All hoses and cables of a water-cooled spindle leave upwards through one part, which also closes its air cylinder. Heights are from the cylinder's top face.

- Cylinder: 110 mm outside, 63 mm bore, up to 6 bar. It has a second stage below, under a fixed wall with a 14 mm rod through it; air there pushes the cylinder up against the cover. Seal the bore with a 60 x 1.5 O-ring.
- Four M5 tie screws with serrated washers hold the stack, at radius 38, at 30, 120, 210 and 300°. Their heads may not stand proud.
- Stop the rising piston 6 mm below the face. Springs press it up with 245 N.
- Four G1/8 fittings with 7 mm of thread: release air on the axis, and one for each 4 mm passage in the cylinder. These lie at radius 38.5: water at 90 and 270°, seal air at 240°. Their O-rings sit in the cylinder.
- Two M12 x 1.5 cable glands, over 15 mm ducts at radius 42, at 0 and 180°.
- Stay within 125 mm diameter.
- 1,500 a year.

Six connections, a pressure seal and a piston stop share this cover. It is turned from aluminium 6061-T6, then drilled, threaded and anodised.

The ports set the 15 mm thickness. Each outer one has 9 mm of G1/8 thread and is drilled 13 mm deep, which leaves a 2 mm floor. The ports stand at radius 42, so each 4 mm passage rises into the side of its port and ends where the thread begins. The underside stays flat there, for the cylinder's O-rings.

A 62.94 mm spigot, 5.5 mm long, centres the cover in the bore. Its groove has a 60.6 mm root, so the 1.5 mm cord is squeezed to 1.2 mm. A 24 mm boss stands 0.5 mm further down and stops the piston at the 6 mm asked for.

Air at 6 bar lifts the cover with 0.6 × 3,117 = 1,870 N. The lower stage pushes the cylinder up against it with another 0.6 × (3,117 − 154) = 1,780 N, so the four tie screws hold 3,650 N together, or about 910 N each, which is little for an M5. The tie screws sit in counterbores 6 mm deep, which take a 5 mm head on its 0.6 mm washer.

CAD program (build123d, mm):

```python
"""Rear cover. Ports: water in and out, seal air, and release air in the middle."""

from math import cos, radians, sin
from build123d import *

BARREL_D = 80
CYLINDER_D = 110
COVER_T = 15
EDGE = 0.5
SLIP = 0.02
SEAL_W = 2
BORE_D = 63
COVER_SPIGOT = 5.5
COVER_BOSS_D = 24
COVER_BOSS = 0.5
COVER_SEAL_ROOT = 60.6
WATER_ANGLES, AIR_ANGLE, CABLE_ANGLES, PORT_R, GLAND_R = (270, 90), 240, (0, 180), 42, 45
PORT_D = 9.73
PORT_CORE = 8.8
PORT_DEPTH = 9
PORT_FLOOR = 2
GLAND_D = 12
LINE_D = 4
HEAD_LINE_R = 38.5
SCREWS = {3: (0.5, 3.4, 6), 4: (0.7, 4.5, 7.5), 5: (0.8, 5.5, 9.5), 6: (1, 6.6, 11)}
TIE_SINK = 6
WASHER_SEATS = {4: 8.5, 5: 10.5}


def polar(r, *angles):
    return [(r * cos(radians(a)), r * sin(radians(a))) for a in angles]


def circle_of(r, count, start):
    return polar(r, *[start + 360 * i / count for i in range(count)])


TIE_SCREWS = circle_of(38, 4, 30)
LINE_ANGLES = (*WATER_ANGLES, AIR_ANGLE)
HEAD_LINES = polar(HEAD_LINE_R, *LINE_ANGLES)
PORTS = polar(PORT_R, *LINE_ANGLES)
GLANDS = polar(GLAND_R, *CABLE_ANGLES)
BASE, CUT = (Align.CENTER, Align.CENTER, Align.MIN), Mode.SUBTRACT


def revolved(*corners, mode=Mode.ADD):
    """Revolves a half section of (diameter, z) corners about Z; a third number chamfers its corner."""
    with BuildSketch(Plane.XZ) as half:
        Polygon(*[(d / 2, z) for d, z, *_ in corners], align=None)
        for d, z, size in [c for c in corners if len(c) == 3]:
            chamfer(half.vertices().sort_by_distance((d / 2, z))[0], size)
    revolve(half.sketch, Axis.Z, mode=mode)


def groove(inner, outer, z, width):
    revolved((inner, z - width / 2), (outer, z - width / 2), (outer, z + width / 2), (inner, z + width / 2), mode=CUT)


def holes(places, d, z, depth):
    """Holes from the face at z; a negative depth goes down."""
    with Locations(*[(x, y, min(z, z + depth)) for x, y in places]):
        Cylinder(d / 2, abs(depth), align=BASE, mode=CUT)


def counterbored(places, size, z, depth, sink, washer=False):
    holes(places, SCREWS[size][1], z, depth)
    holes(places, WASHER_SEATS[size] if washer else SCREWS[size][2], z, sink if depth > 0 else -sink)


spigot, stop = BORE_D - 3 * SLIP, -COVER_SPIGOT - COVER_BOSS
with BuildPart() as part:
    revolved((PORT_CORE, stop), (COVER_BOSS_D, stop), (COVER_BOSS_D + 4 * COVER_BOSS, -COVER_SPIGOT), (spigot, -COVER_SPIGOT, EDGE), (spigot, 0),
             (CYLINDER_D, 0, 0.3), (CYLINDER_D, COVER_T, 1.5), (PORT_CORE, COVER_T))
    groove(COVER_SEAL_ROOT, BARREL_D, -COVER_SPIGOT / 2, SEAL_W)
    counterbored(TIE_SCREWS, 5, COVER_T, -COVER_T, TIE_SINK, washer=True)
    holes([*PORTS, (0, 0)], PORT_D, COVER_T, -PORT_DEPTH)
    holes(PORTS, PORT_CORE, COVER_T, PORT_FLOOR - COVER_T)
    holes(HEAD_LINES, LINE_D, 0, PORT_FLOOR + LINE_D)
    holes(GLANDS, GLAND_D, 0, COVER_T)

result = part.part
```
